In the front drive of a toy stunt car, 200,000 a year, this gear takes the motion from a faster shaft and passes it on, slower, to an output gear on the same axis as that shaft. It runs loose on a fixed 2 mm steel pin 14.4 mm from that axis; measured along the pin from the housing's rear face, a 26 mm wheel ends at −0.3 mm, its 16-tooth pinion of module 0.6 runs from there to 4.4 mm, the 26-tooth output gear of module 0.8 lies from 4.6 to 9.6 mm, and the housing ends at 10.1 mm, with 10.5 mm radius round the first mesh and 5.4 mm round the second. The housing's end faces stand there only near the pin and lean in by 2° away from it: the rear one by 0.35 mm at 10 mm radius, the front one by 0.17 mm at 5 mm. It turns at 820 rpm, and a slipping clutch limits the force at the output teeth to 29 N.

The centre distance sets both tooth counts: 32 teeth of module 0.6 meet the 16-tooth pinion, and 10 teeth of module 0.8 meet the output gear. Both pairs come out at 14.4 mm.

The ten-tooth end is the weak one. Over the output gear's 5 mm face, 29 N / (5 × 0.8 × 0.3) gives about 24 MPa, which acetal bears. It also runs on steel with little grease, and one moulding makes both sets of teeth, so they cannot slip on each other.

The large wheel is 3.5 mm wide. It has to fit between the neighbouring wheel and the output gear, since it overlaps both, and this leaves 0.8 mm and 0.6 mm.

The pinion runs on to 9.8 mm, past the output gear's face. The bore is 2.1 mm, with a widened mouth that holds grease. A ring-shaped recess thins the wheel to 1.6 mm between hub and rim, so it shrinks more evenly, though the hub stays about 4.1 mm thick and will shrink more than the web.

The model, in CadQuery:

```python
"""Second gear. z runs forward along the pin from the wheel's rear face, 0.5 mm in front of the housing's rear face."""

import math
import cadquery as cq

RUN = 0.2
GEAR_RUN = 0.1
PRESSURE, SHIFT, BACKLASH, ROOT_FLARE = 20, 0.25, 0.05, 0.35
SECOND_MODULE, OUTPUT_MODULE = 0.6, 0.8  # the later front stages stay under 25 MPa until the clutch slips
SECOND_TEETH = (32, 10)
PIN_D = 2
GREASE_POCKET = 1.6
SECOND_Y = 63.4
OUTPUT_Y = 67.5
SECOND_FACE = 3.5
OUTPUT_FACE = 5
OUTPUT_END = OUTPUT_Y + OUTPUT_FACE


def polar(r, degrees):
    return r * math.cos(math.radians(degrees)), r * math.sin(math.radians(degrees))


def teeth(count, z, module):
    """Involute outline. Pinions have a tooth on +x and a positive shift; wheels a gap, a negative shift and flared roots."""
    small, alpha = count < 20, math.radians(PRESSURE)
    shift = SHIFT if small else -SHIFT
    phase = 0 if small else 0.5
    pitch = module * count / 2
    base, tip, root = pitch * math.cos(alpha), pitch + module * (1 + shift), pitch - module * (1.25 - shift)
    involute = lambda a: math.tan(a) - a
    at_base = (math.pi / 2 + 2 * shift * math.tan(alpha) - BACKLASH / module) / count + involute(alpha)

    def half(r):
        if r < base:
            return math.degrees(math.asin((base * math.sin(at_base) + (0 if small else ROOT_FLARE) * (base - r)) / r))
        return math.degrees(at_base - involute(math.acos(base / r)))

    def at(r, side, k):
        return polar(r, (k + phase) * 360 / count + side * half(r))

    middle = (base + tip) / 2
    profile = cq.Workplane("XY", origin=(0, 0, z)).moveTo(*at(root, -1, 0))
    for k in range(count):
        profile = (
            profile.lineTo(*at(base, -1, k))
            .threePointArc(at(middle, -1, k), at(tip, -1, k))
            .lineTo(*at(tip, 1, k))
            .threePointArc(at(middle, 1, k), at(base, 1, k))
            .lineTo(*at(root, 1, k))
            .lineTo(*at(root, -1, k + 1))
        )
    return profile.close()


def web(count, hub, face, module):
    """Profile of the recess that thins a wheel between its hub and its rim."""
    rim = module * (count / 2 - 4.4)
    return [(hub, face), (hub + 0.1, 1.6), (rim - 0.1, 1.6), (rim, face)]


def make_second_gear():
    wheel, pinion = SECOND_TEETH
    length = OUTPUT_END + RUN - SECOND_Y
    hub = OUTPUT_MODULE * (pinion / 2 + 1.5)

    recess = (
        cq.Workplane("XZ")
        .polyline(web(wheel, hub, SECOND_FACE, SECOND_MODULE))
        .close()
        .revolve(360, (0, 0, 0), (0, 1, 0))
    )
    bore = cq.Workplane("XY").circle((PIN_D + GEAR_RUN) / 2).extrude(length)
    pocket_r = (PIN_D + 0.9) / 2
    pocket = cq.Solid.makeCone(pocket_r, pocket_r - GREASE_POCKET * math.tan(math.radians(5)), GREASE_POCKET)

    return (
        teeth(wheel, 0, SECOND_MODULE)
        .extrude(SECOND_FACE)
        .cut(recess)
        .union(teeth(pinion, SECOND_FACE, OUTPUT_MODULE).extrude(length - SECOND_FACE))
        .cut(bore)
        .cut(cq.Workplane(obj=pocket))
    )


result = make_second_gear()
```
